Design the toothed end that carries a servo motor's torque deep into a gearbox: 35 N m at peak, up to 4,500 rpm, in oil. Measure forward from the shoulder of the motor shaft on which it stops. The shaft offers a nose 24.03 mm in diameter and 26 mm long, with an 8 by 7 by 20 mm key standing 3 mm proud and an M8 thread in its end. The mating gears stand evenly round the axis and need module 1.25, 16 teeth, 20 degrees, shift +0.4, over 24 mm of face centred at 141 mm. The passage is 46 mm in diameter up to 120 mm, then 30 mm, and ends at 180 mm. Yearly need: 1,500.

The teeth see 3,500 N at a 10 mm radius. On 24 mm of face that is about 400 N/mm² of bending if one gear takes it all, so I use 16MnCr5 and case harden the teeth. The tips are only 0.46 mm wide, so the case must stay shallow.

The piece is 153 mm long. A 40 mm shank makes the first 100 mm stiff and leaves wall round the 24 mm seat. A 45 degree cone, blended with a 2 mm radius, leads down to 23.5 mm. A 9 mm hole takes a long M8 screw from the tip, leaving 4.4 mm under the tooth roots.

It is turned from bar, then hobbed. Each gap runs out over 11 mm on the hob's radius. The seat is 27 mm deep, so the end face meets the shoulder first, and a recess at its bottom gives the keyway slotting tool chip room. The keyway's corners reach 31.6 mm, so in a recess of 31.5 mm the tool's corners would end each stroke in steel. I make it 32.5 mm in diameter, which clears them by 0.4 mm a side and still leaves 3.75 mm of wall. Seat and shank are ground true to the hardened teeth.

The model, in CadQuery:

```python
"""Pinion. z = 0 is the end face at the toothed tip, and z runs toward the motor; the shaft's shoulder is at z = 153."""

import math
import cadquery as cq

LEAD_IN = 0.5
BREAK = 0.3
NOSE_D = 24
SLIP = 0.02
PINION_KEY = (8, 7, 20, 4, 3.3)
MODULE, PINION_TEETH, SHIFT, PRESSURE_ANGLE, BACKLASH = 1.25, 16, 0.4, 20, 0.1
PINION_D = MODULE * (PINION_TEETH + 2 + 2 * SHIFT)
ROOT_D = PINION_D - 4.5 * MODULE
PINION_L, FACE_W, HOB_D = 153, 24, 46
GASH_ANGLE, RUN_OUT_ANGLE = 60, 30  # the gaps run out as V-shaped gashes, on the hob's radius
SHANK_D, SHANK_L = 40, 100
TIP_CHAMFER, NECK_BLEND = 1, 2
PINION_HOLE = 9
SEAT_L, CHIP_ROOM_D, CHIP_ROOM_W = 27, 32.5, 4  # the keyway's corners reach 31.6


def polar(radius, angle):
    return radius * math.cos(math.radians(angle)), radius * math.sin(math.radians(angle))


CONE_Z = PINION_L - SHANK_L - (SHANK_D - PINION_D) / 2
SEAT_Z = PINION_L - SEAT_L
PINION_OUTLINE = [(PINION_HOLE, 0), (PINION_D, 0), (PINION_D, CONE_Z), (SHANK_D, PINION_L - SHANK_L), (SHANK_D, PINION_L)]
PINION_SEAT = [(NOSE_D, PINION_L), (NOSE_D, SEAT_Z), (PINION_HOLE, SEAT_Z)]


def tooth_gap():
    """The space between two involute teeth; it lies along x."""
    pitch_r, alpha = MODULE * PINION_TEETH / 2, math.radians(PRESSURE_ANGLE)
    base_r, top_r = pitch_r * math.cos(alpha), PINION_D / 2 + BREAK
    half = (MODULE * (math.pi / 2 - 2 * SHIFT * math.tan(alpha)) + BACKLASH) / 2 / pitch_r - math.tan(alpha) + alpha
    rolls = [math.sqrt((top_r / base_r) ** 2 - 1) * k / 6 for k in range(7)]
    flank = [polar(base_r * math.hypot(1, roll), math.degrees(half + roll - math.atan(roll))) for roll in rolls]
    other_flank = [(x, -y) for x, y in reversed(flank)]
    return (
        cq.Workplane("XY")
        .spline(flank)
        .lineTo(top_r + 1, 0)
        .lineTo(*other_flank[0])
        .spline(other_flank)
        .threePointArc((ROOT_D / 2, 0), flank[0])
        .close()
    )


pinion = (
    cq.Workplane("XZ")
    .polyline([(d / 2, z) for d, z in PINION_OUTLINE + PINION_SEAT])
    .close()
    .revolve(360, (0, 0), (0, 1))
)
pinion = pinion.edges(cq.selectors.BoxSelector((-1, -1, CONE_Z - 1), (1, 1, CONE_Z + 1))).fillet(NECK_BLEND)
pinion = pinion.faces("<Z").edges(cq.selectors.RadiusNthSelector(-1)).chamfer(TIP_CHAMFER)
pinion = pinion.faces(">Z").edges("%CIRCLE").chamfer(LEAD_IN)

# chip room for the keyway
pinion = pinion.cut(cq.Workplane("XY", origin=(0, 0, SEAT_Z)).circle(CHIP_ROOM_D / 2).extrude(CHIP_ROOM_W))
keyway = cq.Workplane("XY", origin=(0, 0, SEAT_Z + 1)).box(
    NOSE_D / 2 + PINION_KEY[4], PINION_KEY[0] + SLIP, SEAT_L, centered=(False, True, False)
)
pinion = pinion.cut(keyway)

gash_x, gash_y = polar(3 * MODULE, GASH_ANGLE / 2)
hob_x = (ROOT_D + HOB_D) / 2
gash = (
    cq.Workplane("XY", origin=(0, 0, FACE_W))
    .polyline([(ROOT_D / 2, 0), (ROOT_D / 2 + gash_x, gash_y), (ROOT_D / 2 + gash_x, -gash_y)])
    .close()
    .revolve(RUN_OUT_ANGLE, (hob_x, 0), (hob_x, 1))
)
cut = tooth_gap().extrude(FACE_W).union(gash)
for k in range(PINION_TEETH):
    pinion = pinion.cut(cut.rotate((0, 0, 0), (0, 0, 1), (k + 0.5) * 360 / PINION_TEETH))

result = pinion
```
